Four of these hold the acrylic bed of a pen plotter to the beams beneath it, which makes 1,600 a year. The bed is 5 mm thick, with 12.3 mm holes at the front, slots of the same width open to its back edge at the rear, and at each place a 17.5 mm counterbore that leaves a 3.8 mm floor. Below lies the face of an aluminium beam, with a slot 9.2 mm wide and an M3 slot nut in it, on the counterbore's centre. The bed must be kept from lifting, yet stay free to slide by 0.65 mm as it grows with heat and damp, so no clamping force may reach the acrylic. Paper lies on the bed, and nothing may stand above its surface.

The screw should clamp metal on metal, so the bush stands on the beam and the bed hangs loosely round it. Its body is 12 mm in diameter, which bridges the 9.2 mm slot with 1.4 mm to spare on each side.

The body is 3.9 mm high, 0.1 mm more than the acrylic floor, so the 16 mm flange above it holds the bed down without squeezing it. The flange is 1 mm thick and ends 0.1 mm under the bed's surface. A 90° countersink, 6.72 mm across, hides the head of an M3 screw, and the bore is 3.4 mm.

It's all round, so it's turned from 16 mm 6061 bar and parted off. The body's length is the one size to watch, because the 0.1 mm gap depends on it.

CAD program (CadQuery, mm):

```python
"""Bed bush. Stands across the cross beam's slot; its flange keeps the bed down."""

import cadquery as cq

CLEAR = {2: 2.4, 3: 3.4, 4: 4.5, 5: 5.5}
SUNK_D = 6.72  # countersunk M3 head, ISO 10642
BED_BUSH_D, BED_BUSH_L, BED_FLANGE_D, BED_FLANGE = 12, 3.9, 16, 1  # bushes take the screws' force off the acrylic

result = (
    cq.Workplane("XY")
    .circle(BED_BUSH_D / 2)
    .extrude(BED_BUSH_L)
    .faces(">Z")
    .workplane()
    .circle(BED_FLANGE_D / 2)
    .extrude(BED_FLANGE)
    .faces(">Z")
    .workplane()
    .cskHole(CLEAR[3], SUNK_D, 90)
)
```
